Bodywork for a tabletop lunar truck: cab ahead, load bed behind. Indoors; ten yearly. Datum, mm: floor under the vehicle's middle axle, midway between the tracks; X forward, Y left, Z up.

- Hull rebate: floor Z42.5, rim Z43.5, X−54.75 to 62.25, Y±33.75. M2 screws rise at (23, ±29) to Z46.5; another descends at (−50, 0).
- Camera: nose clear across Y±9.5 to Z44.5; equipment fills X36–57, Y±25, to Z59; two leads rise at X33, Y3–6, to Z49; aerial lead at (48, 0).
- Roof: underside Z63.5, X24.75–59.25, and from X17.5 at Y16–27.5; sockets 3.5 wide, 2.25 deep at (32, ±26.5). Carries 100 N.
- Lockers: backs Y±32, feet Z45.25, from X6; slots 4.5 × 1.5 × 10.25 high at X18.
- Right side box: back Y−35.5; pegs 1.8 × 1.2 at X−9.4 and −1.4, Z52.4.
- Arched rails: feet Z55.25, Y±(27–32); tenons 3.5 deep, X−28.5 to −24.5 and 5.5 to 9.5.
- Tail brackets: feet Z48; tenons 3.5 deep, X−52.5 to −47, Y±(22–26).
- Windows: 0.5 mm sheet.

So many seats on one shape, ten times a year, call for filament printing. PLA keeps the detail crisp. It prints standing on its plinth, with support only under the bumper.

The plinth is 67 mm wide and drops into the hull's rebate with 0.25 mm play all round. Brass inserts in 3 mm holes take the two rising screws; the third passes through the deck.

The cab is hollow, open below for the camera's equipment and above for the aerial's lead. Its upper side walls are 2 mm thick. Over 25 mm of length they give 100 mm² between them, so a 100 N hand causes 1 MPa. The hollow behind the cab has a 45 degree ceiling, which prints without support. Five pockets lighten the bed and leave 2 mm ribs and a 2 mm deck.

Pegs locate the roof and keys locate the lockers. The side box gets one round hole and one slot, so a small error in its peg spacing does no harm.

The model, in build123d:

```python
"""Body."""

import math
from build123d import *

RIGHT, LEFT = -1, 1
SIDES = (RIGHT, LEFT)
PLAY = 0.25  # between printed pieces that nest
LEAD_IN = 0.4
HULL_HALF, HULL_X = 35, (-56, 63.5)
RIM_Z = 43.5
WALL = 2.5
LIP_T = 1
SKIN = WALL - LIP_T - PLAY
EYE_HALF = 9.5
EYE_Z = (31, 44.5)
POST_D = 6
BODY_SCREWS = [(23, s * 29) for s in SIDES]
DECK_SCREW = (-50, 0)
M2_HOLE = 2.4
INSERT_D = 3
INSERT_HOLE_DEPTH = 5.5
PEG_L = 1.2
PEG_HOLE = 2
CORNER_LAMP = (3, 1.5, 0.8)
CORNER_LAMP_Y, CORNER_LAMP_Z = -32.8, (48.8, 53)
CORNER_RIVET_Y, CORNER_RIVET_DROP, CORNER_RIVET_D = -34.4, 2, 1
BODY_Z = 42.5
LEDGE_Z = 45.25
BED_Z = 48
BELT_Z = 55.75
CAB_Z = 63.5
PLINTH_HALF = HULL_HALF - SKIN - PLAY
PLINTH_X = (HULL_X[0] + SKIN + PLAY, HULL_X[1] - SKIN - PLAY)
BODY_HALF, CAB_HALF = 32, 30.5
BED_WALL_TOP_Z, BED_WALL_Y = 55.25, 35.5
BED_WALL = [(BODY_HALF, 43.75), (PLINTH_HALF, 43.75), (BED_WALL_Y, 45.5), (35.8, 46.75), (BED_WALL_Y, 48.25), (34.2, 49.25), (34.2, 49.75), (BED_WALL_Y, 52.5), (BED_WALL_Y, BED_WALL_TOP_Z), (BODY_HALF, BED_WALL_TOP_Z)]
TAIL_X = -58
TAIL_RAKE = [(TAIL_X, 54), (-55, 49.5), (-55, RIM_Z), (TAIL_X, RIM_Z)]
BED_RIBS, BED_POCKET, BED_POCKET_X, BED_T = 5, (9, 56), -17.5, 2
BED_POCKET_PITCH = 11
WHEEL_BOX_X, WHEEL_BOX_Y = -31, 27
ENGINE_X, ENGINE_SHOULDER_Z, ENGINE_HALF = (11, 28), 61.75, 31
ENGINE_ROOM, ENGINE_ROOM_HALF = [(13.5, BODY_Z), (13.5, 54.5), (20.5, 61.5), (27.5, 54.5), (27.5, BODY_Z)], 25
BEAM = [(13, CAB_Z), (11.25, 65.25), (11.25, 69), (17, 69), (17, CAB_Z)]
SCREEN_FOOT_X, SCREEN_TOP_X = 63.5, 57.5
CAB_ROOM, CAB_ROOM_HALF = [(30, BODY_Z), (60, BODY_Z), (60, 56), (55, 62.5), (55, CAB_Z), (30, CAB_Z)], 28.5
DOOR_TOP = [(ENGINE_X[1], 58), (43.5, 58), (45.75, BELT_Z)]
STEP = [(BODY_HALF, 46.5), (PLINTH_HALF, 46.5), (PLINTH_HALF, 47.25), (HULL_HALF, 48.75), (HULL_HALF, 49.25), (BODY_HALF, 50.75)]
BUMPER_HALF, BUMPER_X, BUMPER_Z = 34, (46.5, 66.5), 45.75
BUMPER_BEVEL, BUMPER_UNDERCUT = 2, 1
CORNER_Y, CORNER_FRONT_X, CORNER_TOP_Z, CORNER_FOOT, CORNER_R = (-35.75, -29.5), 67, 55.25, (42.5, 49), 0.8
NUMBER_PLATE, NUMBER_PLATE_AT, CORNER_RECESS, CORNER_RECESS_AT = (9, 7.2), (51.2, 50.2), (6.4, 7.2), (59.8, 50.2)
RELIEF, RELIEF_R = 0.4, 1.2
CAB_SEAM_Y, CAB_SEAM_W = 14.5, 1
BUMPER_TABS, BUMPER_TAB = (-27.5, -14.5), (1.2, 1.75)
ROOF_PEGS, ROOF_PEG_D, ROOF_PEG_H = [(32, s * 26.5) for s in SIDES], 3, 2
SIDE_PANE = [*DOOR_TOP, (SCREEN_FOOT_X, BELT_Z), (SCREEN_TOP_X, CAB_Z), (ENGINE_X[1], CAB_Z)]
LOCKER_X = 6
LOCKER_KEY_X, LOCKER_KEY_W, LOCKER_KEY_T, LOCKER_KEY_H = 12, 4, 1.25, 10
BOX_AT = (-5.4, 52.4)
BOX = (15.6, 9.8, 6)
BOX_R = 1
BOX_PEG_PITCH = 8
BOX_SLOT_L = 3  # takes up the scatter of the pegs' pitch between the two prints
ARCH_X = -30
ARCH_TENONS, TENON_H = [(1.5, 5.5), (35.5, 39.5)], 3.5
BRACKET_X, BRACKET_Y, BRACKET_T = -55.5, 26, 4
BRACKET_TENON = (3, 8.5)
STANDING = (Align.CENTER, Align.CENTER, Align.MIN)


def both(size):
    return -size, size


def around(middle, size):
    return middle - size / 2, middle + size / 2


def sided(side, span):
    return side * span[0], side * span[1]


def block(x, y, z, mode=Mode.ADD):
    """A box between three spans."""
    with Locations((sum(x) / 2, sum(y) / 2, sum(z) / 2)):
        Box(*(abs(b - a) for a, b in (x, y, z)), mode=mode)


def rounds(places, d, z, mode=Mode.ADD):
    """Upright posts, or holes, over a span of height."""
    with Locations(*[(x, y, min(z)) for x, y in places]):
        Cylinder(d / 2, abs(z[1] - z[0]), align=STANDING, mode=mode)


def rounds_along(places, d, x, mode=Mode.ADD):
    """Bosses, or holes, along X at places (y, z)."""
    with Locations(*[(sum(x) / 2, y, z) for y, z in places]):
        Cylinder(d / 2, abs(x[1] - x[0]), rotation=(0, 90, 0), mode=mode)


def outline(plane, points):
    with BuildSketch(plane) as sketch:
        with BuildLine():
            Polyline(*points, close=True)
        make_face()
    return sketch.sketch


def across(points, y, mode=Mode.ADD):
    """A side view (x, z), extruded over a span of Y."""
    extrude(outline(Plane.XZ.offset(-min(y)), points), abs(y[1] - y[0]), dir=(0, 1, 0), mode=mode)


def along(points, x, mode=Mode.ADD):
    """A cross-section (y, z), extruded over a span of X."""
    extrude(outline(Plane.YZ.offset(min(x)), points), abs(x[1] - x[0]), dir=(1, 0, 0), mode=mode)


def pegs(places, d, foot, high):
    """Locating pegs that stand on a face, or hang under it, each with a lead-in."""
    way = math.copysign(1, high)
    rounds(places, d, (foot, foot + high - way * LEAD_IN))
    with Locations(*[(x, y, foot + high - way * LEAD_IN) for x, y in places]):
        Cone(d / 2, d / 2 - LEAD_IN, LEAD_IN, align=STANDING, rotation=(90 - 90 * way, 0, 0))


def facing(way, x, y, z):
    """A place with Z pointing ahead (1) or astern (-1) and Y up."""
    return Location(Plane((x, y, z), x_dir=(0, way, 0), z_dir=(way, 0, 0)))


def lamp_dome(d, high, dome):
    """A dummy lamp."""
    with BuildPart() as lamp:
        with BuildSketch(Plane.XZ):
            with BuildLine():
                Polyline((0, high), (0, 0), (d / 2, 0), (d / 2, high - dome))
                TangentArc((0, high), (d / 2, high - dome), tangent=(1, 0))
            make_face()
        revolve(axis=Axis.Z)
    return lamp.part


cab_side = [(ENGINE_X[1], LEDGE_Z), (PLINTH_X[1], LEDGE_Z), (PLINTH_X[1], BELT_Z), *DOOR_TOP[::-1]]
undercut = [(BUMPER_X[1] - BUMPER_UNDERCUT, BUMPER_Z), (BUMPER_X[1], BUMPER_Z + BUMPER_TAB[1])]
bumper = [(BUMPER_X[0], BUMPER_Z), *undercut, (BUMPER_X[1], BELT_Z - BUMPER_BEVEL), (BUMPER_X[1] - BUMPER_BEVEL, BELT_Z), (BUMPER_X[0], BELT_Z)]
panel = [(CORNER_FOOT[0], BUMPER_Z), (CORNER_FRONT_X, BUMPER_Z), (CORNER_FRONT_X, CORNER_TOP_Z), (BUMPER_X[0], CORNER_TOP_Z), (BUMPER_X[0], CORNER_FOOT[1]), CORNER_FOOT]
with BuildPart() as body:
    # Cargo bed: profiled side walls with a rubbing rail, raked at the tail
    for side in SIDES:
        along([(side * y, z) for y, z in BED_WALL], (TAIL_X, LOCKER_X - PLAY))
    across(TAIL_RAKE, both(2 * HULL_HALF), Mode.SUBTRACT)
    block(PLINTH_X, both(PLINTH_HALF), (BODY_Z, LEDGE_Z))
    chamfer(body.faces().sort_by(Axis.Z)[0].edges(), LEAD_IN)
    block((PLINTH_X[0], ENGINE_X[0]), both(BODY_HALF), (LEDGE_Z, BED_Z))
    for side in SIDES:
        block((WHEEL_BOX_X, ENGINE_X[0]), sided(side, (WHEEL_BOX_Y, BODY_HALF)), (BED_Z, BED_WALL_TOP_Z))

    # Engine bay with its cross beam
    block(ENGINE_X, both(BODY_HALF), (LEDGE_Z, ENGINE_SHOULDER_Z))
    block(ENGINE_X, both(ENGINE_HALF), (ENGINE_SHOULDER_Z, CAB_Z))
    across(BEAM, both(CAB_HALF))

    # Cab: the panes lie on its upper walls
    across([(ENGINE_X[1], LEDGE_Z), (PLINTH_X[1], LEDGE_Z), (PLINTH_X[1], BELT_Z), *SIDE_PANE[3:]], both(CAB_HALF))
    for side in SIDES:
        across(cab_side, sided(side, (CAB_HALF, BODY_HALF)))
        along([(side * y, z) for y, z in STEP], (ENGINE_X[1], BUMPER_X[0]))
        block((ENGINE_X[1], PLINTH_X[1]), sided(side, (BODY_HALF, PLINTH_HALF)), (LEDGE_Z, STEP[0][1]))

    # Bumper with its seam rib and tabs, and the corner panel on the right
    across(bumper, both(BUMPER_HALF))
    block((undercut[0][0], BUMPER_X[1] + RELIEF), around(CAB_SEAM_Y, CAB_SEAM_W), (BUMPER_Z, BELT_Z - BUMPER_BEVEL))
    for y in BUMPER_TABS:
        block((undercut[0][0], BUMPER_X[1]), around(y, BUMPER_TAB[0]), (BUMPER_Z, BUMPER_Z + BUMPER_TAB[1]))
    across(panel, CORNER_Y)
    fillet(body.edges().filter_by(Axis.Z).group_by(Axis.X)[-1].sort_by(Axis.Y)[0], CORNER_R)
    rounds_along([(CORNER_RIVET_Y, z - CORNER_RIVET_DROP) for z in CORNER_LAMP_Z], CORNER_RIVET_D, (CORNER_FRONT_X, CORNER_FRONT_X + RELIEF))
    with BuildSketch(Plane.XZ.offset(-CORNER_Y[0])):
        with Locations(NUMBER_PLATE_AT):
            RectangleRounded(*NUMBER_PLATE, RELIEF_R)
    extrude(amount=RELIEF / 2)
    with BuildSketch(Plane.XZ.offset(-CORNER_Y[0])):
        with Locations(CORNER_RECESS_AT):
            RectangleRounded(*CORNER_RECESS, RELIEF_R)
    extrude(amount=-RELIEF, mode=Mode.SUBTRACT)
    lamp = lamp_dome(*CORNER_LAMP)
    with Locations(*[facing(1, CORNER_FRONT_X, CORNER_LAMP_Y, z) for z in CORNER_LAMP_Z]):
        add(lamp)

    # Rooms, open below, and the head of the camera opening
    across(CAB_ROOM, both(CAB_ROOM_HALF), Mode.SUBTRACT)
    across(ENGINE_ROOM, both(ENGINE_ROOM_HALF), Mode.SUBTRACT)
    with Locations((BED_POCKET_X, 0, BODY_Z)):
        with GridLocations(BED_POCKET_PITCH, 0, BED_RIBS, 1):
            Box(*BED_POCKET, BED_Z - BED_T - BODY_Z, align=STANDING, mode=Mode.SUBTRACT)
    block((CAB_ROOM[1][0], PLINTH_X[1]), both(EYE_HALF), (BODY_Z, EYE_Z[1]), Mode.SUBTRACT)

    # Seats of the roof, lockers, side box, rails and brackets
    rounds(ROOF_PEGS, POST_D, (BODY_Z, CAB_Z))
    pegs(ROOF_PEGS, ROOF_PEG_D, CAB_Z, ROOF_PEG_H)
    block(around(BOX_AT[0], BOX[0] - 2 * BOX_R), (-BED_WALL_Y, -BODY_HALF), (BED_Z, BED_WALL_TOP_Z))
    with BuildSketch(Plane.XZ.offset(BED_WALL_Y)):  # the front hole locates the side box, the rear slot keeps it level
        with Locations((BOX_AT[0] + BOX_PEG_PITCH / 2, BOX_AT[1])):
            Circle(PEG_HOLE / 2)
        with Locations((BOX_AT[0] - BOX_PEG_PITCH / 2, BOX_AT[1])):
            SlotOverall(BOX_SLOT_L, PEG_HOLE)
    extrude(amount=-(PEG_L + PLAY), mode=Mode.SUBTRACT)
    for side in SIDES:
        block(around(LOCKER_X + LOCKER_KEY_X, LOCKER_KEY_W), sided(side, (BODY_HALF, BODY_HALF + LOCKER_KEY_T)), (LEDGE_Z, LEDGE_Z + LOCKER_KEY_H))
        for start, end in ARCH_TENONS:
            block((ARCH_X + start - PLAY, ARCH_X + end + PLAY), sided(side, (WHEEL_BOX_Y, BODY_HALF)), (BED_WALL_TOP_Z - TENON_H - PLAY, BED_WALL_TOP_Z), Mode.SUBTRACT)
        block((BRACKET_X + BRACKET_TENON[0] - PLAY, BRACKET_X + BRACKET_TENON[1] + PLAY), around(side * (BRACKET_Y - BRACKET_T / 2), BRACKET_T + 2 * PLAY), (BED_Z - TENON_H - PLAY, BED_Z), Mode.SUBTRACT)
    rounds(BODY_SCREWS, INSERT_D, (BODY_Z, BODY_Z + INSERT_HOLE_DEPTH), Mode.SUBTRACT)
    rounds([DECK_SCREW], M2_HOLE, (BODY_Z, BED_Z), Mode.SUBTRACT)

result = body.part
```
